- Upper half of a main bearing housing on a 1,000 rpm water turbine. The lower half is part of the machine's base.
- Datum: shaft axis, at the bearing's middle. "In" means toward the runner.
- Base: joint level with the axis, 356 mm across the shaft and 144 along it, centred. Four M20 studs, 35 in and out, 152 to each side.
- Bearing: 180 outside, 46 wide. A loose ring, 179.8 × 10, lies against its inner side.
- Sealing ring turning with the shaft: fin 138.8 × 9, centred 60 in, between necks of 122.8. It must never rub.
- End cover: 250 across, at 72 out, with a spigot of 179.9 × 49 that reaches in to the bearing; four of its eight M10 screws on 220 enter this part.
- Fresh grease must cross the rollers from the inner side to a drain in the cover.
- Load: up to 10.4 kN sideways. At the coupling end, also 5.9 kN outward along the shaft, which the bearing passes to the end cover and its eight screws. Wet surroundings.
- 40 a year.

Two halves make one round bearing seat only if they are cut together. The cap is therefore cast in iron, stress-relieved and rough-bored, then set on the base with two 12 mm dowels and finished there.

- The crown is 250 mm across, which leaves 35 mm of iron over the 180 mm seat and matches the cover.
- Ears 28 mm thick take the four M20 studs.
- Inboard, lands of 124 mm and a groove of 140 × 12 surround the sealing ring. The gaps are 0.6 mm radially and 1.5 mm on each side of the fin, so grease can fill them and nothing touches.
- Grease enters at the top through an M16 × 1.5 thread and a 6 mm hole. A channel 10 wide and 4 deep leads it over the outer ring to the room behind the bearing, and from there it has to pass the rollers. The load acts sideways, so the channel at the crown takes no support from the loaded part of the seat.

The model, in CadQuery:

```python
"""Bearing cap."""

import math
import cadquery as cq


def sin(angle):
    return math.sin(math.radians(angle))


def cos(angle):
    return math.cos(math.radians(angle))


def tan(angle):
    return math.tan(math.radians(angle))


def on_circle(d, count, start=0, centre=(0, 0)):
    return [(centre[0] + d / 2 * cos(start + 360 * k / count), centre[1] + d / 2 * sin(start + 360 * k / count)) for k in range(count)]


def corners(x, y):
    return [(-x, -y), (x, -y), (x, y), (-x, y)]


DRAFT = 2
SMALL_BLEND_R = 6
EDGE_R = 5
SPOT = 1.5  # depth of a spot face
SPOT_D = {8: 15, 10: 22, 12: 20, 16: 32, 20: 40}
PEDESTAL_L = 356
PEDESTAL_R = 12
DOWEL_D = 12
BEARING_X = 440
BEARING_D = 180
BEARING_W = 46
HOUSING_D, HOUSING_W, CAP_EAR_T = 250, 144, 28
SHOULDER_BORE = BEARING_D - 16
LOCATING_RING_W = 10
CAP_STUDS = corners(35, 152)
CAP_DOWELS = [(0, -160), (0, 160)]
GREASE_BOSS_D = 38
GREASE_BOSS_LEAN = 20
GREASE_H = HOUSING_D / 2 + 4
GREASE_DEPTH = 18
GREASE_HOLE = 6
COVER_SCREWS, COVER_SCREW_DEPTH = on_circle(220, 8, 22.5), 22
GREASE_WAY, GREASE_WAY_AT, GREASE_WAY_H = (48, 10), -20, BEARING_D / 2 + 4  # a channel in the seat's unloaded crown, from the plug to the room behind the bearing
SEAL_W, INNER_SEAL_D, INNER_SEAL_X, LABYRINTH_BORE = 12, 140, 374, 124  # the labyrinth's groove and lands; nothing rubs on the shaft
SEAL_AT = INNER_SEAL_X - BEARING_X
HOUSING_BORES = [(BEARING_D, HOUSING_W / 2, -BEARING_W / 2 - LOCATING_RING_W), (SHOULDER_BORE, HOUSING_W / 2, SEAL_AT + SEAL_W + 6),
                 (LABYRINTH_BORE, HOUSING_W / 2, -HOUSING_W / 2), (INNER_SEAL_D, SEAL_AT + SEAL_W, SEAL_AT)]  # seat, grease room, the labyrinth's lands and groove
PIPE_PITCH = 1.5
METRIC = {4: (0.7, 4.5, 7, 2.8, 3.2, 7), 5: (0.8, 5.5, 8, 3.5, 4.7, 8.5), 6: (1, 6.6, 10, 4, 5.2, 10), 8: (1.25, 9, 13, 5.3, 6.8, 13), 10: (1.5, 11, 16, 6.4, 8.4, 16),
          12: (1.75, 13.5, 18, 7.5, 10.8, 18), 16: (2, 17.5, 24, 10, 14.8, 24), 20: (2.5, 22, 30, 12.5, 18, 30), 24: (3, 26, 36, 15, 21.5, 36)}
CENTRE = [(0, 0)]


def bore(body, d, z0, z1, places=CENTRE, at="XY"):
    rounds = cq.Workplane(at).workplane(offset=z0).pushPoints(places).circle(d / 2).extrude(z1 - z0)
    return body.cut(rounds)


def tapped(body, m, face, depth, places=CENTRE, at="XY", pitch=None):
    """Threads from the face, along z by depth; the drill runs three pitches further."""
    pitch = pitch or METRIC[m][0]
    body = bore(body, m, face, face + depth, places, at)
    return bore(body, m - pitch, face, face + depth + math.copysign(3 * pitch, depth), places, at)


def bolt_holes(body, m, seat, places, hole=None):
    """Through a cast flange from z = 0, with a spot face at the height seat."""
    body = bore(body, hole or METRIC[m][1], 0, seat, places)
    return bore(body, SPOT_D[m], seat, seat + 3 * SPOT, places)


def bearing_cap_casting():
    ear, top, crown, half = PEDESTAL_L / 2, CAP_EAR_T + SPOT, HOUSING_D / 2, HOUSING_W / 2
    root = GREASE_H - GREASE_DEPTH
    tip = ear - top * tan(DRAFT)
    seam = math.sqrt(crown**2 - top**2)  # where the crown meets the top of the ears
    cap = (
        cq.Workplane("YZ")
        .moveTo(ear, 0)
        .lineTo(tip, top)
        .lineTo(seam, top)
        .threePointArc((0, crown), (-seam, top))
        .lineTo(-tip, top)
        .lineTo(-ear, 0)
        .close()
        .extrude(half, both=True)
    )
    cap = (
        cap.edges("|X")
        .filter(lambda e: e.Center().z > CAP_EAR_T and abs(e.Center().y) < crown)
        .fillet(SMALL_BLEND_R)
    )
    cap = cap.edges().filter(lambda e: 1 < e.Center().z < CAP_EAR_T).fillet(PEDESTAL_R)
    cap = (
        cap.edges()
        .filter(lambda e: e.Center().z > CAP_EAR_T and (abs(e.Center().x) > 1 or abs(e.Center().y) > ear - EDGE_R))
        .fillet(EDGE_R)
    )
    grease_boss = (
        cq.Workplane("XZ")
        .polyline([(0, root), (GREASE_BOSS_D / 2 + GREASE_DEPTH * tan(GREASE_BOSS_LEAN), root), (GREASE_BOSS_D / 2, GREASE_H), (0, GREASE_H)])
        .close()
        .revolve(360, (0, 0, 0), (0, 1, 0))
    )
    around = cq.selectors.BoxSelector(
        (-GREASE_BOSS_D, -GREASE_BOSS_D, root), (GREASE_BOSS_D, GREASE_BOSS_D, GREASE_H - 1), boundingbox=True
    )
    return cap.union(grease_boss).edges(around).fillet(EDGE_R)


cap = bearing_cap_casting()
for d, z0, z1 in HOUSING_BORES:
    cap = bore(cap, d, z0, z1, at="YZ")
cap = tapped(cap, 10, HOUSING_W / 2, -COVER_SCREW_DEPTH, COVER_SCREWS[:4], "YZ")
cap = bolt_holes(cap, 20, CAP_EAR_T, CAP_STUDS)
cap = bolt_holes(cap, 10, CAP_EAR_T, CAP_DOWELS, DOWEL_D)
cap = tapped(cap, 16, GREASE_H, -GREASE_DEPTH, pitch=PIPE_PITCH)
cap = bore(cap, GREASE_HOLE, 0, GREASE_H)
cap = cap.cut(cq.Workplane("XY").center(GREASE_WAY_AT, 0).slot2D(*GREASE_WAY).extrude(GREASE_WAY_H))  # fresh grease crosses the rollers to the cover's drain

result = cap
```
